The first gear on the motor shaft of a model servo. Distances are in mm from the motor's front face.

- Shaft: 1.5 h6, plain, free above a nose that ends at 0.8. The shaft ends at 3.6. Nothing may pass 4.0.
- Mating wheel: nylon, 47 teeth, module 0.3, 20° pressure angle, profile shift -0.4, face from 2.1 to 3.1, on centres of 8.55.
- The motor is fitted with this gear already on it, through a bore of 4.03.
- It turns at up to 22,000 rpm and carries 2.3 mN·m at stall, with sharp reversals.
- It is never removed from the shaft.
- 50,000 a year.

The centre distance leaves 2 × 8.55/0.3 - 47 = 10 teeth. A +0.4 profile shift matches the wheel and thickens the small teeth at their roots. The tips are 3.81 mm across, so the gear passes the 4.03 bore.

Free-cutting brass is turned from bar and hobbed. It cuts cleanly at this fine module and does not rust.

There is no room for a set screw: only 0.5 mm of metal lies between bore and tooth root. The gear is therefore a press fit, with its bore broached to 1.48 H6. Stall asks for 2.3/0.75 = 3.1 N of grip at the shaft, which is little. The thin wall will stretch beyond its elastic limit, so the fit needs a slip and crack test. The length of 2.2 gives the bore more hold than the 1.0 mm mesh alone would.

The part in FreeCAD (millimetres):

```python
"""Motor pinion. Its lower end is at z = 0, which lies 1.4 above the motor's front face; its upper end is flush with the shaft's."""

import math
import FreeCAD as App
import Part
from FreeCAD import Vector

STAGE_1 = (0.3, 10, 47, 1.0, 0.2)
PRESSURE_ANGLE = 20
SHIFT = 0.4  # pinions plus, wheels minus
PINION_THINNING = 0.04  # of a module
PINION_ADDENDUM = 0.95  # leaves a third of a module at the tips
ROOT_ROUND = 0.25  # of a module: the round root ends at least this far above the root circle; here it ends at the base circle, 0.55 up
MOTOR_SHAFT_D = 1.5
PINION_H = 2.2
PINION_GRIP = 0.02  # the press fit alone carries the motor's torque; the bore is broached to H6
PINION_CHAMFER = 0.1


def pinion_tip(stage):
    return stage[0] * (stage[1] / 2 + SHIFT + PINION_ADDENDUM)


def toothed(module, teeth, shift, tip, thinning):
    """An involute gear's outline, with round roots; a tooth points to +x."""
    alpha, pitch = math.radians(PRESSURE_ANGLE), module * teeth / 2
    base = pitch * math.cos(alpha)
    root = pitch + module * (shift - 1.25)
    start = max(base, root + ROOT_ROUND * module)
    involute = lambda a: math.tan(a) - a
    half = lambda r: (math.pi / 2 + 2 * shift * math.tan(alpha) - thinning) / teeth + involute(alpha) - involute(math.acos(base / max(r, base)))
    at = lambda r, a: Vector(r * math.cos(a), r * math.sin(a), 0)
    step, radii = 2 * math.pi / teeth, (start, (start + tip) / 2, tip)
    edges = []
    for k in range(teeth):
        mid = k * step
        edges.append(Part.Arc(*(at(r, mid - half(r)) for r in radii)).toShape())
        edges.append(Part.Arc(at(tip, mid - half(tip)), at(tip, mid), at(tip, mid + half(tip))).toShape())
        edges.append(Part.Arc(*(at(r, mid + half(r)) for r in reversed(radii))).toShape())
        edges.append(Part.Arc(at(start, mid + half(start)), at(root, mid + step / 2), at(start, mid + step - half(start))).toShape())
    return Part.Face(Part.Wire(edges))


def pinion(stage):
    return toothed(stage[0], stage[1], SHIFT, pinion_tip(stage), PINION_THINNING)


gear = pinion(STAGE_1).extrude(Vector(0, 0, PINION_H))
gear = gear.cut(Part.makeCylinder((MOTOR_SHAFT_D - PINION_GRIP) / 2, PINION_H))
# the bore's upper rim is the only full circle at the top
rim = [e for e in gear.Edges if len(e.Vertexes) == 1 and abs(e.CenterOfMass.z - PINION_H) < 1e-4]
gear = gear.makeChamfer(PINION_CHAMFER, rim)

result = gear
Part.show(result)
```
